Servo motor shaft, 20,000 a year. Positions run from the mounting face, positive toward the output.

- Output: 22 h6 to +57; key 6 x 6 x 40 ending 2.5 from the tip, 24.5 over it; M6, 22 deep.
- Seal: 25 mm lip at -0.5.
- Front bearing: 25 bore, -5 to -20, inner ring 33.6 outside; fixes the shaft both ways.
- Rotor core and end rings: 28 bore, -25 to -66, with an 8 x 7 x 32 key centred at -45.5. A 14 mm collar with a 27.95 bore clamps them from behind.
- Rear bearing: 20 bore, -95 to -109, pushed forward with 180 N.
- A 14 mm hole from -111 to -117.
- Encoder hub: 8 bore, -119 to -144.5, with M3 set screws at -141, 90° apart, which must fix its angle.

Loads: 12 N m, 490 N across at +34.5, 150 N along. The shop cannot harden steel.

Bending is mild. 490 N x 47 mm gives 23 N m at the front bearing, or 15 MPa in its 25 mm seat. Plain C45 serves, turned from bar and ground between centres.

A 33 mm collar from -20 to -25 parts the two assembly directions. The front bearing goes on from the output end, against the collar, and a circlip groove at -5 holds it. The core, clamp collar and rear bearing go on from behind.

The bearing seats are 0.01 over size for a tight fit. The seal's land is 24.95, so the front bearing slips over it. It is ground but soft, and will wear sooner than a hard one.

Behind the core the shaft drops to 26, whose shoulder stops the rear bearing. A 12 mm neck passes the hole and stops the encoder's hub. Two flats 3.5 from the axis, cut in the same holding as the core's keyseat, set the encoder's angle to the rotor.

The model, in CadQuery:

```python
"""Shaft. Origin: on the axis, in the mounting face."""

import math
import cadquery as cq

FLANGE_T = 14
SHAFT_D, SHAFT_OUT = 22, 57  # 22 h6
KEY, KEY_SEAT, KEY_BACK = (6, 6, 40), 3.5, 2.5  # DIN 6885 A, 24.5 over shaft and key
KEY_FIT, KEY_END_PLAY = 0.03, 0.2  # seats P9
TIP_THREAD, TIP_DEPTH = 6, 22
TAP_DRILL = {3: 2.5, 4: 3.3, 5: 4.2, 6: 5}
DRILL_POINT = 140
HOUSING_L = 89
FRONT_BEARING = (25, 52, 15, 33.6)  # 6205: bore, outside, width, inner ring
FRONT_BEARING_X = -5
SHIELD_T = 11
REAR_BEARING = (20, 47, 14, 28.6)  # 6204
REAR_FLOOR_Z = -8
WAVE_GAP = 2
PLATEAU_H = 3
SHEET_T, SHEETS, STACK_X = 0.5, 70, -28  # the rotor core is stacked to length in the die: 35 within half a sheet
CORE_SEAT_D = 28
CORE_KEY = (8, 7, 32)
CORE_KEY_SEAT = 4
RING_T = 3
COLLAR_L = 14
LAND_D, LAND_X = 24.95, 7  # 25 h11 for the seal, plunge ground; the bearing slips over it
SHAFT_COLLAR_D, WAIST_D, STUB_D = 33, 26, 12
BEARING_FIT, SLIP_FIT = 0.01, 0.01  # k5 and h6
CLIP_GROOVE_D = 23.9
CLIP_GROOVE_W = 1.3
RELIEF_W, RELIEF_DEPTH, CHAMFER = 2, 0.25, 0.5
ENCODER_BORE = 8
HUB_FROM = 2
HUB_TO = 27.5
FLAT_R, FLAT_L = 3.5, 7.5  # two flats under the hub's screws, cut with the core's keyseat, clock the disc to the magnets
HOUSING_X = -FLANGE_T
SHIELD_X = HOUSING_X - HOUSING_L
ENCODER_X = SHIELD_X - SHIELD_T - PLATEAU_H
RETAINER_X = FRONT_BEARING_X - FRONT_BEARING[2]
STACK_L = SHEETS * SHEET_T
STACK_MID, STACK_END = STACK_X - STACK_L / 2, STACK_X - STACK_L
COLLAR_X = STACK_END - RING_T
REAR_BEARING_X = SHIELD_X + REAR_FLOOR_Z + WAVE_GAP
KEY_X = SHAFT_OUT - KEY_BACK - KEY[2] / 2
SHAFT_END = ENCODER_X - HUB_TO


def tan(degrees):
    return math.tan(math.radians(degrees))


def turned(points):
    """A round piece from half its section, as (radius, z) corners."""
    return cq.Workplane("XZ").polyline(points).close().revolve(360, (0, 0, 0), (0, 1, 0))


def drafted(d, z0, z1, draft):
    """A cone that is d across at z0 and narrows toward z1."""
    return turned([(0, z0), (d / 2, z0), (d / 2 - abs(z1 - z0) * tan(draft), z1), (0, z1)])


def tapped(size, thread, drilled):
    """The room of a tapped hole that enters at z = 0 toward -Z."""
    core = TAP_DRILL[size] / 2
    return turned([(0, 0), (size / 2, 0), (size / 2, -thread), (core, -thread), (core, -drilled),
                   (0, -drilled - core / tan(DRILL_POINT / 2))])


def shaft_steps():
    """Diameter, front end and rear end of each step, from the tip."""
    ends = [SHAFT_OUT, LAND_X, FRONT_BEARING_X, RETAINER_X, STACK_X + RING_T, COLLAR_X - COLLAR_L, REAR_BEARING_X + REAR_BEARING[2],
            REAR_BEARING_X, ENCODER_X - HUB_FROM, SHAFT_END]
    sizes = [SHAFT_D - SLIP_FIT, LAND_D, FRONT_BEARING[0] + BEARING_FIT, SHAFT_COLLAR_D, CORE_SEAT_D, WAIST_D, REAR_BEARING[0] + BEARING_FIT,
             STUB_D, ENCODER_BORE - SLIP_FIT]
    return list(zip(sizes, ends, ends[1:]))


def shaft_grooves():
    """Root diameter, front wall and rear wall: the circlip's groove, and the reliefs at the ground shoulders."""
    steps = shaft_steps()
    return [(CLIP_GROOVE_D, FRONT_BEARING_X + CLIP_GROOVE_W, FRONT_BEARING_X),
            *[(round(d - 2 * RELIEF_DEPTH, 1), rear + RELIEF_W, rear) for d, front, rear in (steps[0], steps[2])],
            *[(round(d - 2 * RELIEF_DEPTH, 1), front, front - RELIEF_W) for d, front, rear in (steps[4], steps[6], steps[8])]]


def shaft_profile():
    """From the tip to the rear end, with a lead-in on every step that something is pushed over, save the front bearing's seat:
    that starts square at the circlip's groove, and the bearing's own chamfer leads it on."""
    points = []
    for k, (d, front, rear) in enumerate(shaft_steps()):
        r = d / 2
        points += [(r - CHAMFER, front), (r, front - 2 * CHAMFER)] if k < 2 else [(r, front)]
        points += [(r, rear + 2 * CHAMFER), (r - CHAMFER, rear)] if k > 3 else [(r, rear)]
    return points


def keyseats():
    """Each seat's sizes, its middle along the axis, and the height of its floor."""
    keys = [(KEY, KEY_X, SHAFT_D / 2 - KEY_SEAT), (CORE_KEY, STACK_MID, CORE_SEAT_D / 2 - CORE_KEY_SEAT)]
    return [((width - KEY_FIT, height, length + KEY_END_PLAY), middle, floor) for (width, height, length), middle, floor in keys]


shaft = turned([(0, SHAFT_OUT), *shaft_profile(), (0, SHAFT_END)])
for d, front, rear in shaft_grooves():
    groove = cq.Workplane("XY", origin=(0, 0, rear)).circle(SHAFT_COLLAR_D).circle(d / 2).extrude(front - rear)
    shaft = shaft.cut(groove)
for (width, height, length), middle, floor in keyseats():
    seat = cq.Workplane(cq.Plane(origin=(0, floor, middle), xDir=(0, 0, 1), normal=(0, 1, 0)))
    shaft = shaft.cut(seat.slot2D(length, width).extrude(height))

# The hub screws' flats; the one at the side runs out in the cutter's radius
run_out = SHAFT_END + FLAT_L
top_flat = (
    cq.Workplane("XY")
    .box(2 * ENCODER_BORE, ENCODER_BORE - FLAT_R, FLAT_L, centered=(True, False, False))
    .translate((0, FLAT_R, SHAFT_END))
)
side_flat = (
    cq.Workplane("XZ")
    .moveTo(FLAT_R, SHAFT_END)
    .lineTo(ENCODER_BORE, SHAFT_END)
    .lineTo(ENCODER_BORE, run_out)
    .lineTo(FLAT_R + 2, run_out)
    .tangentArcPoint((-2, -2), relative=True)
    .close()
    .extrude(ENCODER_BORE, both=True)
)
shaft = shaft.cut(top_flat).cut(side_flat)

shaft = shaft.cut(tapped(TIP_THREAD, TIP_DEPTH, TIP_DEPTH + 3).translate((0, 0, SHAFT_OUT)))
# 60 degree centres for turning and grinding
shaft = shaft.cut(drafted(TIP_THREAD + 2, SHAFT_OUT, SHAFT_OUT - 3, 30))
shaft = shaft.cut(turned([(0, SHAFT_END), (1.5, SHAFT_END), (0, SHAFT_END + 1.5 / tan(30))]))

result = shaft
```
